You have the block that joins a robot's claw to its wrist and houses the jaw drive. 30 a year, kept light because it hangs at the end of a long arm.

Datum: the rear face, x forward.
- Behind is a flange with a 47.95 mm spigot, 4 mm high, and six M6 screws on a 63 mm circle that reach 10.5 mm past the datum. Stay inside 93 mm diameter here.
- The jaw drive's thrust housing, 47.95 mm in diameter, lies from 5 to 42. It has four M4 threads on a 40 mm circle in its front face, whose edge has a 1 mm chamfer.
- Its ball nut, 30 mm in diameter, works in front. Its rear end is at 68 with the jaws shut, and it must be free to come further back.
- Two 8 mm plates carry the fingers, with inner faces 41 mm apart. Each takes M6 screws at x 56 and 68, y ±29, and has a square rear edge at x 48.

When gripping, the drive pulls forwards with up to 8 kN and the plates push back as hard. The claw lifts 750 N.

Nearly everything is round about one axis, so the body is turned from 7075-T6 bar, 92 mm in diameter and 75 mm long. Then its flats are milled.

A 48 mm bore from the rear first takes the flange's spigot and then the thrust housing, so one cut lines up both. It ends in a shoulder at 42 mm. The grip pulls the housing against that shoulder. Inside the housing's chamfer, and without the four screw holes, they touch on about 790 mm²: 8,000 N on that is 10 MPa. The four long M4 screws from the front therefore carry only the opening force. Ahead of the shoulder a 32 mm bore lets the ball nut run back into the body.

Two flats, 27 mm long, leave a tongue 41 mm thick for the finger plates. They end in steps at 48 mm, which back the plates' square edges, so the grip's reaction doesn't rest on the eight M6 screws alone. The body is tumbled and painted grey.

The part in build123d (millimetres):

```python
"""Claw body. A grip pulls the jaw drive's thrust bearing against the shoulder in its bore.

The solid's z runs forwards along its axis, with the rear face at z = 310; the flats face +y and -y.
"""

import math
from dataclasses import dataclass, replace
from build123d import *

CH = -0.5  # as the third number of a corner: a lead-in chamfer; positive numbers are radii
PITCH = {3: 0.5, 4: 0.7, 5: 0.8, 6: 1, 8: 1.25, 10: 1.5}
CLEARANCE = {3: 3.4, 4: 4.5, 5: 5.5, 6: 6.6, 8: 9, 10: 11}
CAP_HEAD = {3: 5.5, 4: 7, 5: 8.5, 6: 10, 8: 13, 10: 16}
CAP = "ISO4762"
BUTTON = "ISO7380"
SUNK = "ISO10642"
FLANGE_X = (298, 310)
BODY_D, BODY_FLATS, BODY_END, PALM_Z = 92, 358, 385, (20.5, 28.5)
THRUST_D = 48
THRUST_X = (315, 352)
X, Y, Z = Vector(1, 0, 0), Vector(0, 1, 0), Vector(0, 0, 1)
CUT = Mode.SUBTRACT
HERE = Location()


def polar(r, angle):
    return r * math.cos(math.radians(angle)), r * math.sin(math.radians(angle))


def circle_of(pcd, count, first=0):
    return [polar(pcd / 2, first + k * 360 / count) for k in range(count)]


def facing(point, out, x_dir=None):
    """A place at the point, with its z along out."""
    return Plane(point, x_dir=x_dir, z_dir=out).location


def outline(corners):
    """A closed outline; a corner's third number rounds it, or chamfers it if negative."""
    points = [c[:2] for c in corners]
    clockwise = sum(a[0] * b[1] - a[1] * b[0] for a, b in zip(points, points[1:] + points[:1])) < 0
    with BuildSketch() as sketch:
        Polygon(*(points[::-1] if clockwise else points), align=None)
        for u, v, size in (c for c in corners if len(c) == 3):
            corner = sketch.vertices().sort_by_distance((u, v, 0))[0]
            fillet(corner, size) if size > 0 else chamfer(corner, -size)
    return sketch.sketch


def rect(u0, u1, v0, v1, r=0):
    return outline([(u, v, r) if r else (u, v) for u, v in ((u0, v0), (u1, v0), (u1, v1), (u0, v1))])


def upright(sketch, z0, z1, mode=Mode.ADD):
    """Extrudes a sketch in x and y."""
    extrude(Plane.XY.offset(z0) * sketch, z1 - z0, dir=Z, mode=mode)


def turned(corners, mode=Mode.ADD, at=HERE):
    """Revolves an outline in r and z."""
    revolve(at * (Plane.XZ * outline(corners)), Axis.Z.located(at), mode=mode)


@dataclass(frozen=True)
class Screws:
    """Screws of one size: each spot is under a head, z outwards; grip is the thickness that they clamp. A dowel's spot is its outer end, its grip the length to the joint."""

    standard: str
    d: float
    length: float
    grip: float
    spots: list

    def at(self, *places):
        return replace(self, spots=[place * spot for place in places for spot in self.spots])

    @property
    def both(self):
        """With their mirror images on the other side of y = 0."""
        flip = lambda v: Vector(v.X, -v.Y, v.Z)
        return replace(self, spots=self.spots + [facing(flip(s.position), flip(s.z_axis.direction)) for s in self.spots])


def on_z(z, way, points):
    return [facing((x, y, z), Z * way) for x, y in points]


def on_x(x, way, points):
    return [facing((x, y, z), X * way) for y, z in points]


def grid(us, vs):
    return [(u, v) for u in us for v in vs]


def clear(*patterns, sink=0, series=CLEARANCE):
    """Clearance holes, countersunk for such heads, or counterbored as deep as sink."""
    low, high = (Align.CENTER, Align.CENTER, Align.MAX), (Align.CENTER, Align.CENTER, Align.MIN)
    for s in patterns:
        with Locations(*s.spots):
            Cylinder(series[s.d] / 2, s.grip + 0.1, align=low, mode=CUT)
            if s.standard == SUNK:
                Cone(s.d / 2, 1.12 * s.d, 0.62 * s.d, align=low, mode=CUT)
            if sink:
                Cylinder(CAP_HEAD[s.d] / 2 + 0.5, sink, align=high, mode=CUT)


def tap(*patterns):
    """Tapped holes, drilled three and a half pitches past the screws' tips."""
    for s in patterns:
        with Locations(*(spot * Pos(0, 0, -s.grip) for spot in s.spots)):
            Cylinder(s.d / 2, s.length - s.grip + 3.5 * PITCH[s.d], align=(Align.CENTER, Align.CENTER, Align.MAX), mode=CUT)


CLAW_AXIS = facing((0, 0, 0), X, Y)  # round pieces of the claw are turned about their own z
FLANGE_SCREWS = Screws(CAP, 6, 16, 5.5, on_x(FLANGE_X[1] - 5.5, -1, circle_of(63, 6, 30)))  # round a spigot
JAW_MOTOR_HOLES = circle_of(40, 4, 45)
JAW_MOTOR_SCREWS = Screws(CAP, 4, 40, BODY_END - THRUST_X[1], on_x(BODY_END, 1, JAW_MOTOR_HOLES))
PALM_HOLES = grid((366, 378), (-29, 29))
PALM_SCREWS = Screws(BUTTON, 6, 16, 8, on_z(PALM_Z[1], 1, PALM_HOLES) + on_z(-PALM_Z[1], -1, PALM_HOLES))

with BuildPart() as body:
    turned([(THRUST_D / 2, FLANGE_X[1], CH), (BODY_D / 2, FLANGE_X[1], CH), (BODY_D / 2, BODY_END, -2), (16, BODY_END, CH), (16, THRUST_X[1]), (THRUST_D / 2, THRUST_X[1])])
    for s in (-1, 1):
        upright(rect(-BODY_D, BODY_D, s * PALM_Z[0], s * BODY_D), BODY_FLATS, BODY_END, CUT)
    clear(JAW_MOTOR_SCREWS.at(CLAW_AXIS.inverse()))
    tap(*(s.at(CLAW_AXIS.inverse()) for s in (FLANGE_SCREWS, PALM_SCREWS)))

result = body.part
```
